Please design the rotor shaft of a 24 V brushed motor that drives a planetary gearhead. Distances in mm run forward from the back of the rear bearing. The shaft carries, in order:

- ball bearing 623, 3 bore, inner ring 5.2 outside: 0 to 4
- commutator, 4.5 bore: 4.5 to 17
- insulating sleeve, 5.1 bore, 7 outside: 17 to 22
- laminated core, 5 bore: 22 to 44
- a second such sleeve: 44 to 49
- ball bearing 624, 4 bore, inner ring 6.9 outside: 50 to 55
- sun gear, 3 bore, 5.05 across its tooth roots: 61.7 to 68.2

The sun goes on last, from the front, once the motor is closed. Core, commutator and sun must not slip. The rotor gives 36 mNm at 4,200 rpm in either direction, and about 70 mNm when the driven machine jams. We build 1,000 a year.

Seven pieces have to sit at fixed places on one shaft, so I make it stepped and press the working pieces on, without keys. It is turned from 42CrMo4, hardened, and ground on the seats.

The largest step is a 6 mm collar from 49 to 50 mm. Diameters fall from it towards both ends, so each piece slides freely until it reaches its own step. The collar stops the front sleeve on one side and the front bearing on the other. At 6 mm it touches only the bearing's 6.9 mm inner ring. The 4.52 mm shoulder does the same for the rear bearing.

Core and commutator seats are 0.02 mm over their bores, bearing seats 0.005 mm. The sun gets 0.01 mm, because its wall is only 1 mm. It stops on the end of the 4 mm step, which stays below its tooth roots.

The 3 mm sun seat is the thinnest part under torque: 70 Nmm / 5.3 mm³ = 13 MPa in a jam. All outer corners have 0.15 mm chamfers as lead-ins.

CAD program (CadQuery, mm):

```python
"""Rotor shaft."""

import cadquery as cq

TIGHT = 0.02                                    # core and commutator, in reamed holes
SUN_TIGHT = 0.01                                # ground in honed; more would split the sun
K5 = 0.005                                      # the inner rings turn, and are pressed on
EDGE = 0.3
MOTOR_L = 57
GROOVE_W = 1
SPIGOT_L = 5
B623 = (3, 10, 4, 5.2)
B624 = (4, 13, 5, 6.9)
COVER_L = 12
COVER_FLOOR = 6
ADAPTER_L = 6
FLANGE_L = SPIGOT_L + GROOVE_W
CORE_L = 22
CORE_BORE = 5
END_TURN = 5
ABUT_D, ABUT_L = 6, 1                           # the shaft's collar, between sleeve and front bearing
HUB_L = 12.5
HUB_BORE = 4.5
SUN_L = 6.5
SUN_BORE = 3
FLOAT = 0.3                                     # end play of each set of planets
COVER_Y = 20
CAN_Y = COVER_Y + COVER_L
CAN_L = MOTOR_L - COVER_L
HOLDER_Y = COVER_Y + COVER_FLOOR
ROTOR_Y = HOLDER_Y - B623[2]
FLANGE_Y = CAN_Y + CAN_L - SPIGOT_L
CORE_Y = FLANGE_Y - ABUT_L - END_TURN - CORE_L
HUB_Y = CORE_Y - END_TURN - HUB_L
GEAR_Y = FLANGE_Y + FLANGE_L
RING_Y = GEAR_Y + ADAPTER_L
SUN_Y = RING_Y - FLOAT
ROTOR_STEPS = [(d, y - ROTOR_Y) for d, y in [
    (B623[0] + K5, HOLDER_Y), (HUB_BORE + TIGHT, HUB_Y + HUB_L), (CORE_BORE + TIGHT, FLANGE_Y - ABUT_L),
    (ABUT_D, FLANGE_Y), (B624[0] + K5, SUN_Y), (SUN_BORE + SUN_TIGHT, SUN_Y + SUN_L)]]


def rod(d, start, end):
    """A cylinder on the axis."""
    return cq.Workplane("XY", origin=(0, 0, start)).circle(d / 2).extrude(end - start)


p = cq.Workplane("XY")
start = 0
for d, end in ROTOR_STEPS:
    p = p.union(rod(d, start, end))
    start = end

rims = [f.outerWire().Edges()[0] for f in p.faces("|Z").vals()]
result = p.newObject(rims).chamfer(EDGE / 2)
```
